Please design the dark window over the robot's face. With the lamps off, a shopper should see one smooth, glossy surface; with them on, two eyes and a smile.

Take the head's front at the tips of the opening's round ends as level 0, inward negative. From there each half of the head rises by 0.6°, its draft, to a faint ridge at +0.43 mm down the middle of the face.

- The opening has full round ends, 81.2 by 49.6 mm, in a wall whose inner side is at −1.6 mm at these tips and at −1.17 mm in the middle.
- Behind it a flat mask lies at −3.0 mm. A raised part of it, 77.4 by 45.8 mm with round ends and 0.8 mm high, must fit into the window's back and so centre the mask.
- The light guide's eyes and mouth stand forward to −1.2 mm.

The window is laid on the mask, and both slide sideways into the head's left half before the right half closes it. The mask then holds the window there. It must not be possible to pull it out from the front. Expect scratches, drops, and presses of up to 110 N in the toy test. We sell 200,000 robots a year, each with one face.

A dark but translucent skin that survives drops calls for smoked polycarbonate, moulded in a polished cavity.

The front is one unbroken skin 1.4 mm thick. It stands 0.4 mm proud of the head at the tips of its round ends and lies practically level with the ridge in the middle, 0.03 mm below it. Its edge is rounded by 1.5 mm. Its back lies at −1.0 mm, 0.2 mm in front of the lit strokes. They therefore show sharply, and a hard press soon rests on the light guide. That support should be confirmed in the press test.

The visor is 81 by 49.4 mm, which leaves 0.1 mm all round in the opening. Behind the wall it is 1 mm longer at each round end. These lips catch inside the head and stop it from coming out forward. They also hide the gate.

The skirt runs back to the mask at −3.0 mm. Its recess is 77.8 by 46.2 mm at the mask and narrows slightly toward the skin for draft. It takes the mask's raised part with up to 0.2 mm of play on each side, and so centres the mask. The window itself is centred by the opening, which leaves it only 0.1 mm.

The part in OpenSCAD (millimetres):

```openscad
/* Visor. One smoked skin, which hides the face until it is lit. */

$fn = 192;

WALL = 1.6;
VISOR_W = 81;
VISOR_H = 49.4;
VISOR_PROUD = 0.4;
VISOR_T = 1.4;
VISOR_LAP = 1;

MASK_FRONT = -WALL - VISOR_T;

EDGE_R = 1.5;
RIM = 3.2;
DRAFT = 3;
eps = 0.01;

// Hulls a round child at both ends of a stadium.
module stadium(length, width) {
    hull()
        for (side = [-1, 1])
            translate([side * (length - width) / 2, 0, 0])
                children();
}

// A disc from level start to level end, with its top edge rounded.
module rounded_disc(r, start, end, edge) {
    rotate_extrude()
        polygon(concat(
            [[0, start], [r, start]],
            [for (a = [0 : 5 : 90])
                [r - edge + edge * cos(a), end - edge + edge * sin(a)]],
            [[0, end]]
        ));
}

// A disc from level start to level end; it narrows by its draft on the way.
module drafted_disc(r, start, end, draft) {
    translate([0, 0, start - eps])
        cylinder(
            h = end - start + eps,
            r1 = r + eps * tan(draft),
            r2 = r - (end - start) * tan(draft)
        );
}

difference() {
    union() {
        stadium(VISOR_W, VISOR_H)
            rounded_disc(VISOR_H / 2, MASK_FRONT, VISOR_PROUD, EDGE_R);

        translate([0, 0, MASK_FRONT])
            stadium(VISOR_W + 2 * VISOR_LAP, VISOR_H)
                cylinder(h = VISOR_T, r = VISOR_H / 2);
    }

    stadium(VISOR_W - RIM, VISOR_H - RIM)
        drafted_disc((VISOR_H - RIM) / 2, MASK_FRONT, VISOR_PROUD - VISOR_T, DRAFT);
}
```
